The back of a service robot's head ends in a flat face with a 250 × 180 mm service opening, and this cover closes it, completes the rounded head and lets out the heat of a display and a computer of 8 W each. Take the point of the flat straight behind the middle of the display as datum, with y up: the opening centres on y 5, the head's outline there is 160 mm to each side, 157 mm up and 130 mm down, and M5 rivet nuts with heads 10 mm across and 1 mm proud stand at (±60, 125) and (±45, −103). The head is nylon, which grows by up to 0.8% with damp. Technicians remove the cover often; the yearly need is 100.

A shallow dome without undercuts suits vacuum forming: one raised tool and ABS sheet, 2.5 mm thick on the dome as formed, trimmed, drilled and painted. An injection mould would not pay at 100 a year.

The dome carries on the head's curves and closes about 58 mm behind the flat. Its edge stops 0.3 mm short of the head, so the painted edges don't rub.

The cap bears on the four rivet nuts instead. At each one the sheet dips in a dimple down to the nut's head, so a screw clamps solid material and can't pull the dome in. The dimples have a 14 mm seat and 20° of draft, to come off the tool, and 3 mm rounding at their rims, over which the sheet slides in. It thins toward their floors, where the screws clamp: a dimple has nearly twice the area of its mouth, so the sheet averages about 1.3 mm there, not the 2.5 mm drawn. Plugs must therefore push the hot sheet down to the floors before the vacuum draws it onto the walls, which keeps the floors thick.

The screws pass through slots 5.5 mm wide and 8 mm long that point at the datum, to allow for damp. Between the furthest two nuts, 251 mm apart, the nylon head grows by up to 2.0 mm and the ABS hardly at all, while round 5.5 mm holes would give only 0.5 mm. The upper nuts, 139 mm from the datum, move out the most, by up to 1.1 mm; a slot gives its M5 screw 1.5 mm either way, and the 14 mm seat leaves room for the 9.5 mm button head to move along. The screws are tightened only lightly, so that the sheet can slide under their heads. A dry nylon patch on the thread keeps them from working loose, and a screw whose patch has worn is replaced.

Warm air leaves through 37 holes of 7 mm in rings, about 1,400 mm² together.

The model, in build123d:

```python
"""Head cap. The vented back of the head. It comes off to reach the boards, their plugs and the display's screws."""

import math
from build123d import *

UP = (Align.CENTER, Align.CENTER, Align.MIN)
SIDES = (1, -1)  # right, left, seen from behind
CLEAR_M5 = 5.5
RIVET_T = 1
COVER_T = 2.5  # the sheet as formed
HEAD = [  # depth behind the head's front (the flat lies at 245), half width, below and above the datum, fullness
    (-10, 213, 192, 198, 3.05), (20, 217, 201, 209, 3), (60, 222, 204, 220, 2.85), (100, 224, 197, 225, 2.7),
    (140, 221, 182, 221, 2.5), (180, 211, 164, 207, 2.35), (215, 190, 147, 185, 2.2), (245, 160, 130, 157, 2.1),
    (270, 123, 111, 123, 2), (286, 88, 88, 88, 2), (297, 54, 54, 54, 2)]
HEAD_DEPTH = 245
CAP_CROWN, CAP_SEAT_D, CAP_DRAFT, CAP_RIM_R, CAP_GAP = ((302, 27), (303.5, 8)), 14, 20, 3, 0.3  # depth and radius of the sections that close the head
CAP_SCREWS = [(s * u, v) for u, v in ((60, 125), (45, -103)) for s in SIDES]
CAP_VENTS, CAP_VENT_D = ((14, 6, 0), (28, 12, 0), (42, 18, 0)), 7
CAP_SLOT_L = 8  # damp moves the head's nuts out by up to 1.1, so the screws stand in slots that point at the datum


def oval(plane, half_width, below, above, fullness, count=24):
    """A closed section: fullness 2 is an ellipse, 3 a rounded square."""
    points = []
    for k in range(count):
        s, c = math.sin(2 * math.pi * k / count), math.cos(2 * math.pi * k / count)
        r = (abs(s) ** fullness + abs(c) ** fullness) ** (-1 / fullness)
        points.append(plane.from_local_coords((-half_width * r * s, (above - below) / 2 + (above + below) / 2 * r * c)))
    return Face(Wire([Edge.make_spline(points, periodic=True, parameters=list(range(count + 1)))]))


def skin(plane, rows, wall=0):
    """A smooth solid through rows of sections along the plane's normal; with a wall, the room inside it."""
    sections = []
    for k, (at, *sizes, fullness) in enumerate(rows):
        before, after = rows[max(k - 1, 0)], rows[min(k + 1, len(rows) - 1)]
        slopes = [(b - a) / (after[0] - before[0]) for a, b in zip(before[1:], after[1:])]
        corner = (sizes[0] * 2 ** (0.5 - 1 / fullness) - wall) / (sizes[0] - wall)
        sections.append(oval(plane.offset(at), *(size - wall * math.hypot(1, slope) for size, slope in zip(sizes, slopes)), 1 / (0.5 - math.log2(corner))))
    with BuildPart() as body:
        loft(sections)
    return body.part


def polar(diameter, count=4, start=45):
    return [(diameter / 2 * math.cos(math.radians(start + 360 / count * k)), diameter / 2 * math.sin(math.radians(start + 360 / count * k))) for k in range(count)]


def cap_form(wall=0, skirt=0):
    """The back of the head as a solid, from z = -skirt; with a wall, the tool that the cap is formed on."""
    rows, sections = [row for row in HEAD if row[0] > 150] + [(at, r, r, r, 2) for at, r in CAP_CROWN], []
    for k, (at, *sizes, fullness) in enumerate(rows):
        before, after = rows[max(k - 1, 0)], rows[min(k + 1, len(rows) - 1)]
        lean = math.atan2(before[1] - after[1], after[0] - before[0])
        sections.append((at - wall * math.sin(lean), *(size - wall * math.cos(lean) for size in sizes), fullness))
    with BuildPart() as dome:
        add(skin(Plane.XY.offset(-HEAD_DEPTH), sections))
        split(bisect_by=Plane.XY.offset(-skirt))
        with Locations((0, 0, RIVET_T + COVER_T - wall)), Locations(*CAP_SCREWS):  # dimples for the screws
            seat = CAP_SEAT_D / 2 + wall * math.tan(math.radians(45 - CAP_DRAFT / 2))
            Cone(seat, seat + 50 * math.tan(math.radians(CAP_DRAFT)), 50, align=UP, mode=Mode.SUBTRACT)
        fillet(dome.edges(Select.NEW), CAP_RIM_R - wall)
    return dome.part


def cap_vents():
    return [(0, 0)] + [place for radius, count, start in CAP_VENTS for place in polar(2 * radius, count, start)]


with BuildPart() as cap:
    add(cap_form(0, -CAP_GAP))
    add(cap_form(COVER_T, 1), mode=Mode.SUBTRACT)
    with BuildSketch():
        with Locations(*cap_vents()):
            Circle(CAP_VENT_D / 2)
        for u, v in CAP_SCREWS:
            with Locations((u, v)):
                SlotOverall(CAP_SLOT_L, CLEAR_M5, rotation=math.degrees(math.atan2(v, u)))
    extrude(amount=70, mode=Mode.SUBTRACT)

result = cap.part
```
